The still half of a gimbal's pan motor, from which camera and arms hang. Datum: pan axis, z = 0 at the face towards the rotor, up positive.

- Rotor drum: 44 mm across, ends at z = -0.4.
- Wound stator: bore 20 mm, core z = -6 to -2, bonded on. Its coils reach from z = -7.4 to -0.6, at radius 11.7 and beyond.
- Two flanged bearings, 15 mm outside, 4 wide: z = -8.3 to -4.3, and 0.7 to 4.7. Flanges 0.8 thick at the outer ends. The upper is pressed, the lower slides until bonded.
- Stop tab, 2 mm wide, sweeps z = -9.6 to -8.6 out to radius 12.4; it must be halted at 60°.
- Drive board: 40.6 mm, underside z = 6.2, M2 screws at radius 14, at 60°, 180°, 300°.
- Release above: 41.5 mm spigot, foot at z = 11.9, M2 screws at radius 19, same angles. Its twist ring turns round the housing with a 44.2 mm bore from z = 9.4 up, and has a lip over the rim from z = 12.8.
- Motor leads pass at radius 15.4, 271°.
- Loads: 98 N down; bearings 190 N and 170 N radially.
- 500 a year.

Both bearing seats, the stator seat and the spigot bore must share one axis. The housing is therefore turned from 6061-T6, and its bosses are milled.

The upper bearing seat is 14.995 mm for a light press. The lower is 15.02 mm, so that ring can slide before it is bonded. The 98 N pull goes into the upper bearing's flange, which rests on the hub's top; the bond does not carry it.

The hub is 19.96 mm outside, which leaves 0.02 mm all round for adhesive under the stator, and a 21.6 mm shoulder sets the stator's height. A lug 2.8 mm wide at the hub's lower end halts the tab.

A web 1.1 mm thick joins hub and wall, and the wall is 1.2 mm. Three stepped ribs stand on the web: the lower step carries the board, the upper one the release, with M2 threads 6 mm deep. The rim rises 0.8 mm above that step and centres the spigot. A 6 mm hole passes the leads.

CAD program (build123d, mm):

```python
"""Pan housing. Its z = 16.3 is the brief's z = 0; up is the same."""

import math
from build123d import *

WALL = 1.2
DEEP_CORNER = 2.1
LEAD_IN = 0.3
GLUE_PLAY = 0.04
BLIND = {1.6: 4.4, 2: 6}  # depth of blind tapped holes
DRUM_D = 44
ROOM_D = DRUM_D - 2 * WALL
STATOR_START = 16.3
STATOR_WEB = 17.4
HUB_D, HUB, HUB_TAIL_D, HUB_SHOULDER_D = 20, (9.1, 20.2), 17.2, 21.6
STOP_LUG_W, STOP_LUG_Z, STOP_LUG_BORE = 2.8, 7, 17
POST_ANGLES, POST_R, RIB_R, WALL_BOSS_R = (60, 180, 300), 14, 2.2, 19.2
LEAD_ANGLE, LEAD_R, LEAD_HOLE_D = 271, 15.4, 6
STACK = (10.3, 14.3)
BEARING_W = 4
BEARING_FLANGE_T = 0.8
BEARING_SEAT_D = 14.995
FLOATING_SEAT_D, FLANGE_GAP = 15.02, 0.3  # the lower bearing's outer ring slides in its seat until it is bonded; the gap is between its flange and the hub
BEARINGS = (HUB[0] - FLANGE_GAP - BEARING_FLANGE_T, HUB[1] + BEARING_FLANGE_T)
SEAT_STEP = BEARINGS[1] - BEARING_W
DRIVE_Z = 22.5
PAN_STOP = 60


def polar(r, angle):
    return r * math.cos(math.radians(angle)), r * math.sin(math.radians(angle))


PAN_HOUSING_TOP = 29
RETAINER_FOOT = 28.2
RETAINER_SCREW_R = 19
BASE = (Align.CENTER, Align.CENTER, Align.MIN)
CUT = Mode.SUBTRACT


def level(z):
    return Plane.XY.offset(z)


def around(r, angles):
    return [polar(r, a) for a in angles]


def section(*points):
    """A closed (radius, z) outline to revolve."""
    with BuildSketch(Plane.XZ) as outline:
        Polygon(*points, align=None)
    return outline.sketch


def rounds(d, z0, z1, at=((0, 0),), mode=Mode.ADD, on=Plane.XY):
    """Bosses or plain holes between two heights of a plane."""
    with Locations(*[on.location * Pos(x, y, min(z0, z1)) for x, y in at]):
        Cylinder(d / 2, abs(z1 - z0), align=BASE, mode=mode)


def raise_up(sketch, on, amount, mode=Mode.ADD):
    extrude(on * sketch, amount, dir=on.z_dir, mode=mode)


def span(xs, ys, r=0):
    with BuildSketch() as plan:
        with Locations((sum(xs) / 2, sum(ys) / 2)):
            Rectangle(abs(xs[1] - xs[0]), abs(ys[1] - ys[0]))
        if r:
            fillet(plan.vertices(), r)
    return plan.sketch


def disc(d, at=(0, 0)):
    with BuildSketch() as plan:
        with Locations(at):
            Circle(d / 2)
    return plan.sketch


def lobe(at, r, toward, length=12):
    """A boss with a round end at its screw, which runs into the wall."""
    with BuildSketch() as plan:
        with Locations(Pos(*at) * Rot(Z=toward) * Pos(length / 2, 0)):
            SlotCenterToCenter(length, 2 * r)
    return plan.sketch


def wall_lobes(radius, angles, r):
    return [lobe(polar(radius, a), r, a) for a in angles]


def lead_in(d, z, way, size=LEAD_IN):
    """Chamfers the mouth of a bore on the z axis; the bore goes on toward way."""
    revolve(section((0, z), (d / 2 + size, z), (d / 2, z + way * size), (0, z + way * size)), Axis.Z, mode=CUT)


HUB_SEAT_D = HUB_D - GLUE_PLAY
HUB_OUTSIDE = [(HUB_SEAT_D / 2 - LEAD_IN, STOP_LUG_Z), (HUB_SEAT_D / 2, STOP_LUG_Z + LEAD_IN), (HUB_SEAT_D / 2, STACK[1]), (HUB_SHOULDER_D / 2, STACK[1]),
               (HUB_SHOULDER_D / 2, STATOR_START), (DRUM_D / 2, STATOR_START)]


def ribs(radius, braces):
    """Three bosses that stand out from the housing's wall as far as a screw circle."""
    with BuildSketch() as plan:
        Circle(DRUM_D / 2 - WALL / 2)
        with BuildSketch(mode=CUT):
            Circle(ROOM_D / 2 + 0.02)
            for boss in wall_lobes(radius, POST_ANGLES, RIB_R) + braces:
                add(boss, mode=CUT)
            offset(amount=-DEEP_CORNER)
            offset(amount=DEEP_CORNER)
    return plan.sketch


def housing(top, boss_top, lug_angle, braces):
    """The still half of a motor: bearing hub with its stop lug, and the room for the drive board."""
    with BuildPart() as part:
        revolve(section((BEARING_SEAT_D / 2, HUB[0]), (STOP_LUG_BORE / 2, HUB[0]), (STOP_LUG_BORE / 2, STOP_LUG_Z), *HUB_OUTSIDE, (DRUM_D / 2, top), (BEARING_SEAT_D / 2, top)), Axis.Z)
        raise_up(disc(2 * HUB_D) - Rot(Z=lug_angle) * span((0, HUB_D), (-STOP_LUG_W / 2, STOP_LUG_W / 2)), level(STOP_LUG_Z), HUB[0] - STOP_LUG_Z, CUT)
        rounds(ROOM_D, HUB[1], top, mode=CUT)
        raise_up(disc(ROOM_D) - disc(HUB_TAIL_D), level(STATOR_WEB), HUB[1] - STATOR_WEB, CUT)
        raise_up(ribs(POST_R, braces), level(STATOR_WEB), DRIVE_Z - STATOR_WEB)
        raise_up(ribs(WALL_BOSS_R, braces), level(DRIVE_Z), boss_top - DRIVE_Z)
        rounds(FLOATING_SEAT_D, HUB[0], SEAT_STEP, mode=CUT)
        lead_in(FLOATING_SEAT_D, HUB[0], 1)
        lead_in(BEARING_SEAT_D, HUB[1], -1)
        rounds(LEAD_HOLE_D, STATOR_START, STATOR_WEB, [polar(LEAD_R, LEAD_ANGLE)], CUT)
        rounds(2, STATOR_START, DRIVE_Z, around(POST_R, POST_ANGLES), CUT)
    return part.part


with BuildPart() as part:
    add(housing(PAN_HOUSING_TOP, RETAINER_FOOT, PAN_STOP, []))
    rounds(2, RETAINER_FOOT - BLIND[2], RETAINER_FOOT, around(RETAINER_SCREW_R, POST_ANGLES), CUT)

result = part.part
```
